Under the plush of a walking toy dog, this left half of the body shell gives the trunk its shape, keeps fibre out of the works and takes 50 N from a child leaning on the back; 100,000 are needed a year, from moulds without side cores. With the datum on the centre plane at floor level under the crankshaft, in mm aft and up, it steadies 3 mm pins at (0, 82) and (88, 60), which end 32.5 and 37.5 mm out from the centre plane, holds a battery box, 29.9 mm wide on this side, by a 1.4 x 20 mm ear at (46, 59.3) and a speaker of 27 x 5 mm with its front at (-21.5, 69), and stops the knot of a 2.6 mm leash that leaves the back at 49. Legs swing through the underside from -13.2 to 17 and from 80.5 to 100.5, beside the battery box's tray, which closes the middle from -13 to 100.3 and is 22.5 mm wide on this side at the legs; neck and tail pass out at the ends, and the trunk's cloth measures 150 x 86 mm outside.

The shell follows the cloth's inside, so the plush lies taut over it. ABS at 1.6 mm, and 1.4 mm in the flat floor, is stiff and light enough for a part this large; the 50 N on the back remains to be tested.

Neck, tail, leash, speaker slots and leg slots all cross the centre plane, so I let them run out of the rim. The mould then opens straight. The leg slots' edges lean 3 degrees, where its halves shut on each other.

A flat floor closes the underside, except at the leg slots and an opening for the battery box. Inside stand:

- bosses with 3.2 mm bores that steady the two pins' ends;
- a socket for the battery box's ear;
- a saddle and two fingers for the speaker;
- two ribs beside the leash, which stop its knot.

Four screw bosses join the halves. Their wells open sideways, which avoids feather edges under the cloth.

The part in build123d (millimetres):

```python
"""Left shell."""

import math
from bisect import bisect
from functools import cache
from itertools import accumulate
from build123d import *

LEFT = 1
FAR = 200
PLUSH = 1.5
SEAM_STEP = 0.7
TRUNK = [(-32, 39, 106, 39, 2.7, 67, 0), (14, 35, 107, 42, 2.8, 64, 0), (48, 35, 104, 42.5, 2.8, 61, 0), (72, 35, 100, 43, 2.8, 56, 0), (118, 34, 93, 41, 2.6, 47, 0)]
TRUNK_ENDS = (28, 29)
TAIL_ROOT, TAIL_OPENING = dict(at=(102.5, 86, 0), pitch=-44), 21
WALL, DRAFT, BODY_DRAFT, PLAY, LEAD_IN = 1.4, 0.8, 1.5, 0.3, 0.4
SHUT_OFF = 3
SLIP = 0.12
RUN = 0.2
SCREW_PILOT = 1.7
SCREW_CLEAR = 2.5
SCREW_HEAD = 4.2
CRANK_AT = (0, 63)
CASE_BOSS_D = 6
LEG_ARM = 19
AXLE_AT = (88, 60)
CRANK_TOP = 21.5
LEG = 2.4
LEG_RIM = 7
LINK = 1.2
CROSS_PIN = (3, 65)
PUSH_NUT = (8, 0.8)
SHELL_WALL, SHELL_GAP = 1.6, 0.1
THROAT_AT, THROAT_LEAN, THROAT = (0, 94), 20, (28, 55)  # the neck's opening flares, so that its edge is blunt: radius, half angle
LEG_SLOTS, TRAY_HALF, TRAY_WING = [(-13.2, 17, 56.5), (80.5, 100.5, 48.5)], 22.5, 73  # slot: from, to and height, at the tray's edge
SHELL_SCREWS, SHELL_BOSS_D, SHELL_SCREW, SHELL_SEAT = [(-18.2, 50.4), (107, 46.5), (39, 95.5), (80, 89.5)], 7.2, 9.5, 3
WELL_MOUTHS = [(11, 222), (20.5, 320), (23, 84), (22.5, 80)]  # each screw's well opens sideways from this height, this way, so that it leaves no feather edge
SPEAKER_AT, SPEAKER, GRILLE = (-21.5, 69), (27, 5), (1.3, 4, 5, 8)  # slot at its ends, pitch, count, half length
BOX_X, BOX_Z, BOX_ROOM, BOX_EAR, BOX_SOCKET = 46, 43.4, (45.4, 55.6, 15.2), (20, 33.4), 30.5  # three IEC LR6 (AA) cells, 49.2 to 50.5 long
BOX_SIDE = 2.1
CORD = 2.6
LEASH_AT = (49, 103)
KNOT_SEAT = 95  # two ribs in the back take the leash's pull


def section(x, low, high, half, n, widest, centre, slope, hand):
    """The outline across X: a superellipse whose two sides lean in from the centre plane by the draft's slope."""
    edges = []
    for way in (1, -1):
        turns = [k * math.pi / 400 for k in range(401)]
        rise = [math.sin(t) ** (2 / n) if 0 < k < 400 else 0 for k, t in enumerate(turns)]
        lean = min(slope * half, 0.3 * (high - low) / 2)
        reach = [(high - widest - lean * r) if t < math.pi / 2 else (low - widest + lean * r) for t, r in zip(turns, rise)]
        fine = [Vector(x, widest + e * abs(math.cos(t)) ** (2 / n), centre + way * half * r) for t, r, e in zip(turns, rise, reach)]
        run = [0, *accumulate((b - a).length for a, b in zip(fine, fine[1:]))]
        spots = [(bisect(run, s := run[-1] * k / 10) - 1, s) for k in range(1, 10)]
        points = [fine[0], *(fine[i] + (fine[i + 1] - fine[i]) * ((s - run[i]) / (run[i + 1] - run[i])) for i, s in spots), fine[-1]]
        ways = [Vector(0, -lean, end * way * half).normalized() * (run[-1] / 10) for end in (1, -1)]
        edges.append(Edge.make_spline(points, ways, parameters=list(range(11)), scale=False))
    return Wire([edges[hand < 0], Edge.make_line((x, low, centre), (x, high, centre))] if hand else edges)


def domed(row, following, depth):
    """Rows that round off an end over that depth, on the way to the following row."""
    out = []
    for f in (0.1, 0.2, 0.3, 0.4, 0.5, 0.6, 0.7, 0.8, 0.87, 0.93, 0.97, 0.99, 1):
        t = depth * (1 - math.sqrt(1 - f * f)) / abs(following[0] - row[0])
        x, low, high, half, n, widest, centre = (a + (b - a) * t for a, b in zip(row, following))
        out.append((x, widest + (low - widest) * f, widest + (high - widest) * f, half * f, n, widest, centre))
    return out


def evened(rows, count=24):
    """Rows at even steps, on curves through the given ones that never overshoot them."""
    steps = [math.hypot(b[0] - a[0], max(abs(v - u) for u, v in zip(a[1:4], b[1:4]))) for a, b in zip(rows, rows[1:])]
    rates = [[(v - u) / h for u, v in zip(a, b)] for a, b, h in zip(rows, rows[1:], steps)]
    slopes = [rates[0], *([2 * p * q / (p + q) if p * q > 0 else 0 for p, q in zip(a, b)] for a, b in zip(rates, rates[1:])), rates[-1]]
    out = []
    for i in range(count):
        s, k = i * sum(steps) / (count - 1), 0
        while k < len(steps) - 1 and s > steps[k]:
            s, k = s - steps[k], k + 1
        t, h = s / steps[k], steps[k]
        out.append([(1 + 2 * t) * (1 - t) ** 2 * a + t * (1 - t) ** 2 * h * p + t * t * (3 - 2 * t) * b + t * t * (t - 1) * h * q
                    for a, b, p, q in zip(rows[k], rows[k + 1], slopes[k], slopes[k + 1])])
    return out


def laid_out(rows, ends, wall, past=0.0):
    """The rows of a body with its domes, so far inside the given ones; each ends in how steep the body is there."""
    closed = list(rows)
    if ends[0]:
        closed = domed(rows[0], rows[1], ends[0]) + closed[1:]
    if ends[1]:
        closed = closed[:-1] + domed(rows[-1], rows[-2], ends[1])[::-1]
    plain, laid = evened(closed), []
    for k, row in enumerate(plain):
        a, b = plain[max(k - 1, 0)], plain[min(k + 1, len(plain) - 1)]
        edges = lambda r: (-r[1], r[2], r[3] + r[6], r[3] - r[6])
        slopes = [(v - u) / (b[0] - a[0]) for u, v in zip(edges(a), edges(b))]
        lean = sum(slopes) / 4 / math.hypot(1, sum(slopes) / 4)
        low, high, left, right = (e - wall * math.hypot(1, s) + wall * lean * s for e, s in zip(edges(row), slopes))
        corner = 2 ** (0.5 - 1 / row[4])
        corner += (corner - 1) * min(2 * wall / max(high + low, left + right), 0.3)
        laid.append([row[0] + wall * lean, -low, high, (left + right) / 2, 1 / (0.5 - math.log2(corner)), row[5], (left - right) / 2, min(math.hypot(1, max(map(abs, slopes[:2]))), 4)])
    for k, way in ((0, 1), (-1, -1)):
        if not ends[k]:
            shift = plain[k][0] - way * past - laid[k][0]
            rate = [(u - v) / (laid[k][0] - laid[k + way][0]) for u, v in zip(laid[k], laid[k + way])]
            laid[k] = [v + shift * r for v, r in zip(laid[k], rate)]
    return laid


def body(rows, ends, wall=0.0, hand=0, past=0.0, at=Plane.XY, draft=BODY_DRAFT):
    """A smooth solid along X. ends: the depth of each end's dome, or 0 where it is open. wall: so far inside the rows.
    hand: only that side of the centre plane. past: so far beyond the centre plane and the open ends."""
    slope = math.tan(math.radians(draft))
    return Solid.make_loft([at * section(x, low, high, max(half, 0.2) + past * abs(hand), n, widest, centre - past * hand, slope * steep, hand)
                            for x, low, high, half, n, widest, centre, steep in laid_out(rows, ends, wall, past)])


def tucked(rows, ends, step):
    """The same rows, drawn in by step along the centre plane and no narrower at the flanks."""
    shifts = [step * bool(ends[0]), *(0 for _ in rows[2:]), -step * bool(ends[1])]
    return [(x + shift, low + step, high - step, *rest) for (x, low, high, *rest), shift in zip(rows, shifts)]


def frame(at, roll=0, pitch=0):
    """A plane at a place of the side view whose Z points up, rolled toward the right and pitched toward the nose."""
    up = Vector(-math.tan(math.radians(pitch)), 1, -math.tan(math.radians(roll))).normalized()
    return Plane(at, x_dir=Vector(1, 0, 0) - up * up.X, z_dir=up)


def within(plane, inner=Plane.XY):
    """The plane inner as seen from the given plane."""
    return Plane(plane.location.inverse() * inner.location)


def polar(at, r, angle):
    return at[0] + r * math.cos(math.radians(angle)), at[1] + r * math.sin(math.radians(angle))


def peg(at, z0, z1, d, draft=DRAFT, mode=Mode.ADD):
    """A round boss or hole of diameter d at z0 that narrows toward z1."""
    plane, high = Plane((*at, z0), z_dir=(0, 0, math.copysign(1, z1 - z0))), abs(z1 - z0)
    add(Solid.make_cone(d / 2, d / 2 - high * math.tan(math.radians(draft)), high, plane) if draft else Solid.make_cylinder(d / 2, high, plane), mode=mode)


def shank(at, z0, z1, d):
    """A plain pin with a lead-in at its end."""
    neck = z1 - math.copysign(LEAD_IN, z1 - z0)
    peg(at, z0, neck, d, 0)
    peg(at, neck, z1, d, 35)


def bore(at, z0, z1, d):
    """A plain hole with a lead-in at its mouth."""
    peg(at, z0, z1, d, 0, Mode.SUBTRACT)
    peg(at, z0, z0 + math.copysign(LEAD_IN, z1 - z0), d + 1.5 * LEAD_IN, 40, Mode.SUBTRACT)


def pilot(at, z0, z1):
    """A cored hole for a tapping screw, with its lead-in at z0."""
    peg(at, z0, z1, SCREW_PILOT + 0.06, 0.55, Mode.SUBTRACT)
    bore(at, z0, z0 + math.copysign(LEAD_IN, z1 - z0), SCREW_PILOT + 0.06)


def wedge(xs, ys, z0, z1, draft=DRAFT):
    """A block over two spans at z0 that narrows toward z1."""
    def ring(z, inset):
        (x0, x1), (y0, y1) = sorted(xs), sorted(ys)
        return Wire.make_polygon([(x0 + inset, y0 + inset, z), (x1 - inset, y0 + inset, z), (x1 - inset, y1 - inset, z), (x0 + inset, y1 - inset, z)])
    return Solid.make_loft([ring(z0, 0), ring(z1, abs(z1 - z0) * math.tan(math.radians(draft)))], ruled=True)


def rib(xs, ys, z0, z1, draft=DRAFT, mode=Mode.ADD):
    add(wedge(xs, ys, z0, z1, draft), mode=mode)


def notch(xs, ys, deep):
    """An opening that runs out of a rim on Z = 0: it has these spans at its bottom, and widens toward the rim."""
    return wedge(xs, ys, deep, -1, -SHUT_OFF)


def span(middle, size):
    return middle - size / 2, middle + size / 2


def outline(points, inset=0.0, least=0.3):
    """A face from corners (x, y, radius), anticlockwise, moved inward by inset; no radius gets smaller than least."""
    edges, ends = [], []
    for before, (x, y, r), after in zip(points[-1:] + points[:-1], points, points[1:] + points[:1]):
        corner = Vector(x, y)
        a, b = (corner - Vector(*before[:2])).normalized(), (Vector(*after[:2]) - corner).normalized()
        turn = math.atan2(a.cross(b).Z, a.dot(b))
        way, inward = math.copysign(1, turn), (Vector(-a.Y, a.X) + Vector(-b.Y, b.X)).normalized()
        corner, r = corner + inward * inset / math.cos(turn / 2), max(r - way * inset, least)
        reach = r * abs(math.tan(turn / 2))
        ends.append((corner - a * reach, corner + inward * way * r * (1 / math.cos(turn / 2) - 1), corner + b * reach))
    for arc, following in zip(ends, ends[1:] + ends[:1]):
        edges += [Edge.make_three_point_arc(*arc), Edge.make_line(arc[2], following[0])]
    return Face(Wire(edges))


def drafted(points, z0, z1, inset=0.0, draft=DRAFT, least=0.3):
    """An outline drawn from z0 to z1, narrowing on its way."""
    more = abs(z1 - z0) * math.tan(math.radians(draft))
    return Solid.make_loft([outline(points, i, least).outer_wire().moved(Pos(0, 0, z)) for z, i in ((z0, inset), (z1, inset + more))], ruled=True)


def handed(part, hand):
    return part if hand == LEFT else mirror(part, Plane.XY)


GUIDE_AT = polar(CRANK_AT, LEG_ARM, 90)
LINK_Z = CRANK_TOP + PLAY
LEG_Z = LINK_Z + LINK + PLAY
PIN_TOP = LEG_Z + LEG + PLAY
NUT_Z = {GUIDE_AT: PIN_TOP, AXLE_AT: PIN_TOP + LEG_RIM}


def knife(at, way, d, before, after, seen_from=Plane.XY):
    """A round cut through a point, reaching so far before and after it."""
    place = within(seen_from, Plane(Vector(at) - Vector(way).normalized() * before, z_dir=way))
    return place.origin, place.z_dir, d, before + after


SHELL_OUT = PLUSH + SHELL_GAP
EAR_Y, FLOOR = BOX_Z + BOX_ROOM[2], BOX_Z - WALL
BOX_HALF = BOX_ROOM[1] / 2 + BOX_SIDE


@cache
def shell_body(wall, past=0):
    """The trunk's shape with a flat floor, so far inside the shell's outside."""
    floor = wedge((-FAR, FAR), (FLOOR + wall * WALL / SHELL_WALL, FAR), -2, FAR, 0.6)
    return body(tucked(TRUNK, TRUNK_ENDS, SEAM_STEP), TRUNK_ENDS, SHELL_OUT + wall, LEFT, past) & floor


def shell_notches():
    """Openings that run out of the rim: neck, tail, leash, grille, the legs' slots and the room for the battery box."""
    front, rear = LEG_SLOTS
    tail = frame(**TAIL_ROOT)
    cuts = [knife(tail.origin, tail.z_dir, TAIL_OPENING + 5, 8, 50), knife((*LEASH_AT, 0), (0, -1, 0), CORD + 0.4, 20, 6)]
    slot, pitch, count, reach = GRILLE
    flared = (TRAY_HALF + 1) * math.tan(math.radians(SHUT_OFF))
    r, more = THROAT[0], 10 * math.tan(math.radians(THROAT[1]))
    throat = Plane((*THROAT_AT, 0), x_dir=(0, 0, -1), z_dir=(*polar((0, 0), 1, 90 + THROAT_LEAN), 0))
    return [Solid.make_cone(r - more / 2, r + more * 4.5, 50, throat.offset(-5)),
            *(Solid.make_cylinder(d / 2, depth, Plane(start, z_dir=way)) for start, way, d, depth in cuts),
            *(notch((TRUNK[0][0] - 4, SPEAKER_AT[0] - 3.5), span(SPEAKER_AT[1] + pitch * (k - (count - 1) / 2), slot), reach) for k in range(count)),
            *(drafted([(x0, 0, 3), (x1, 0, 3), (x1, high, 3), (x0, high, 3)], -1, 50, -flared, SHUT_OFF) for x0, x1, high in LEG_SLOTS),
            notch((front[1] - 1, TRAY_WING + RUN), (0, BOX_Z + 2.6), BOX_HALF + PLAY), notch((TRAY_WING - 1, rear[0] + 1), (0, BOX_Z + 1.7), TRAY_HALF + PLAY)]


def screw_wells(hand, places=SHELL_SCREWS, seat=SHELL_SEAT):
    floor = seat if hand == LEFT else SHELL_SCREW - 1
    return [Solid.make_cone(SCREW_HEAD / 2 + 0.2, SCREW_HEAD / 2 + 0.6, 35, Plane((*at, floor))) for at in places]


def shell_wells(hand):
    mouths = [wedge((0, SHELL_BOSS_D), span(0, SCREW_HEAD), floor, floor + 14, -DRAFT).moved(Pos(*at) * Rot(0, 0, way)) for at, (floor, way) in zip(SHELL_SCREWS, WELL_MOUTHS)]
    return screw_wells(hand) + mouths


hand = LEFT

x, y = SPEAKER_AT
out = 42
with BuildPart() as fittings:
    for at, z in NUT_Z.items():
        mouth = z + PUSH_NUT[1] + PLAY
        peg(at, out, mouth, CASE_BOSS_D + 1)
        peg(at, mouth, out, CROSS_PIN[0] + RUN, 0.6, Mode.SUBTRACT)
        bore(at, mouth, mouth + LEAD_IN, CROSS_PIN[0] + RUN)
    for way in (1, -1):
        rib(span(LEASH_AT[0] + way * (CORD + WALL + 0.8) / 2, WALL + 0.6), (KNOT_SEAT, LEASH_AT[1] + 2), out - 14, 0, 0.6)
    for at in SHELL_SCREWS:
        peg(at, out, 0, SHELL_BOSS_D + 1)
        rib(span(at[0], WALL + 0.3), (at[1], at[1] + math.copysign(12, at[1] - CRANK_AT[1])), out / 2, 0, 0.6)
    # a socket for the battery box's ear
    rib(span(BOX_X, BOX_EAR[0] + 3), span(EAR_Y + WALL / 2, 2 * WALL + 1.6), out, BOX_SOCKET)
    rib(span(BOX_X, BOX_EAR[0] + 0.3), span(EAR_Y + WALL / 2, WALL + 0.3), BOX_SOCKET, out, 0.6, Mode.SUBTRACT)
    # the speaker lies in a saddle, between two fingers
    rib(span(x + SPEAKER[1] / 2, WALL + 0.4), span(y, SPEAKER[0] - 5), out - 10, 6, 0.6)
    add(Solid.make_cylinder(SPEAKER[0] / 2 + 0.1, SPEAKER[1], Plane((x, y, 0), z_dir=(1, 0, 0))), mode=Mode.SUBTRACT)
    for at in (x - 0.9, x + SPEAKER[1] + 0.9):
        rib(span(at, WALL + 0.6), span(y, 8), out - 5, SPEAKER[0] / 2 - 3, 0.6)
    add(shell_body(WALL / 2), mode=Mode.INTERSECT)
with BuildPart() as shell:
    add(shell_body(0))
    add(shell_body(SHELL_WALL, 1), mode=Mode.SUBTRACT)
    add(fittings.part)
    add([*shell_notches(), *shell_wells(hand)], mode=Mode.SUBTRACT)
    for at in SHELL_SCREWS:
        if hand == LEFT:
            peg(at, 0, SHELL_SEAT, SCREW_CLEAR, 0, Mode.SUBTRACT)
            bore(at, 0, 1.2, SCREW_HEAD + SLIP)
        else:
            shank(at, 0, -1, SCREW_HEAD)
            pilot(at, -1, SHELL_SCREW)

result = handed(shell.part, hand)
```
